- Closes the rear of a spraying drone's body and holds the main battery socket, which is plugged from outside.
- Datum: centre of the wall's outer face; x to the right seen from inside, depth measured inward.
- Decks lie above and below, 62 mm apart. Each has 3.4 mm screw holes at x = ±50, at depth 5.5 mm.
- Metal blocks close both ends. Their side faces start at x = ±107.5 on the outer plane and run inward at 36 degrees to the wall.
- Socket at x = 42, mid-height: body 36 x 18 mm; flange 62 x 21 mm behind the wall, with two M3 threads 50 mm apart. Its nose reaches 6 mm ahead of the flange and must come out at least flush.
- The plug is pushed and pulled by hand; allow 100 N.
- Sun, rain and pesticide mist.
- 200 a year.

Most of this wall only keeps spray out, while one area takes the plug's force. I print it in ASA, which stands sunlight, lying on its outer face so that every rib rises from the bed.

The skin is 1.2 mm, with 10 mm deep flanges along both decks. Ribs 2 mm wide join the deck-screw bosses at x = ±50. The bosses are 10 mm wide, with 2.4 mm pilot holes 8.5 mm deep for tapping screws.

Round the socket the wall thickens to a pad 66 mm long and 4 mm thick. Pulling the plug presses the flange on this pad; pushing it loads two screws with 50 N each. The nose then stands 2 mm proud. The opening has 0.3 mm of play all round, and the rib behind it is cut back over 24 mm to let the flange in. The flanges' ends slope with the blocks and stay 0.3 mm clear along x. The skin's ends are square, so there the gap widens from 0.3 mm at its inner face to 1.95 mm at the outer face.

The part in CadQuery (millimetres):

```python
"""Tail wall. A pad backs the battery socket's flange."""

import math
import cadquery as cq

MOTOR_X = 516
MOTOR_Y = 470
ARM_ANGLE = 36
ROOT_U = -486
CLEAR = {3: 3.4, 4: 4.5, 5: 5.5}
FLOOR_Z = 380
ROOF_Z = 442
ROOT_W = 52
COS, SIN = math.cos(math.radians(ARM_ANGLE)), math.sin(math.radians(ARM_ANGLE))
ROOT_X, ROOT_Y = MOTOR_X + ROOT_U * COS, MOTOR_Y + ROOT_U * SIN
BODY_Y, BODY_FACET = ROOT_Y + ROOT_W / 2 * COS, ROOT_X * COS + ROOT_Y * SIN
WALL_T, WALL_LIP, WALL_BOSS, WALL_PILOT, WALL_SCREW_IN = 1.2, 10, 10, 2.4, 5.5
END_SCREWS = (-50, 50)
SOCKET_X = 42
SOCKET = (36, 18)
SOCKET_SCREW_X = 25
SOCKET_PAD = (66, 4)
UP = (True, True, False)


def wall(half, slope, screws):
    """A side of the body, lying on its outer face: x along it, y up, z inward. Its ends follow the root blocks."""
    high = ROOF_Z - FLOOR_Z
    end, inner = (half - 0.3 - deep / slope for deep in (WALL_T, WALL_LIP))
    body = (
        cq.Workplane("XZ")
        .polyline([(-end, 0), (end, 0), (end, WALL_T), (inner, WALL_LIP), (-inner, WALL_LIP), (-end, WALL_T)])
        .close()
        .extrude(high / 2, both=True)
    )
    inside = cq.Workplane("XY", origin=(0, 0, WALL_T))
    ribs = inside.pushPoints([(x, 0) for x in screws]).box(2, high, WALL_LIP, centered=UP)
    bosses = (
        inside.pushPoints([(x, s * high / 2) for x in screws for s in (-1, 1)])
        .box(WALL_BOSS, 2 * WALL_BOSS, WALL_LIP, centered=UP)
        .edges("|Z")
        .fillet(2)
    )
    pocket = inside.box(2 * half, high - 2 * WALL_T, WALL_LIP, centered=UP).cut(ribs).cut(bosses)
    body = body.cut(pocket)
    for s in (-1, 1):
        pilots = (
            cq.Workplane("XZ", origin=(0, s * high / 2, 0))
            .pushPoints([(x, WALL_SCREW_IN) for x in screws])
            .circle(WALL_PILOT / 2)
            .extrude(17 / 2, both=True)
        )
        body = body.cut(pilots)
    return body


length, thick = SOCKET_PAD
socket = cq.Workplane("XY", origin=(SOCKET_X, 0, 0))
pad = socket.box(length, ROOF_Z - FLOOR_Z, thick, centered=UP)
opening = socket.box(SOCKET[0] + 0.6, SOCKET[1] + 0.6, thick, centered=UP)
flange_room = socket.workplane(offset=thick).box(length, SOCKET[1] + 6, WALL_LIP, centered=UP)
screw_holes = (
    socket.pushPoints([(-SOCKET_SCREW_X, 0), (SOCKET_SCREW_X, 0)])
    .circle(CLEAR[3] / 2)
    .extrude(thick)
)

result = (
    wall((BODY_FACET - BODY_Y * SIN) / COS, SIN / COS, END_SCREWS)
    .union(pad)
    .cut(opening)
    .cut(flange_room)
    .cut(screw_holes)
)
```
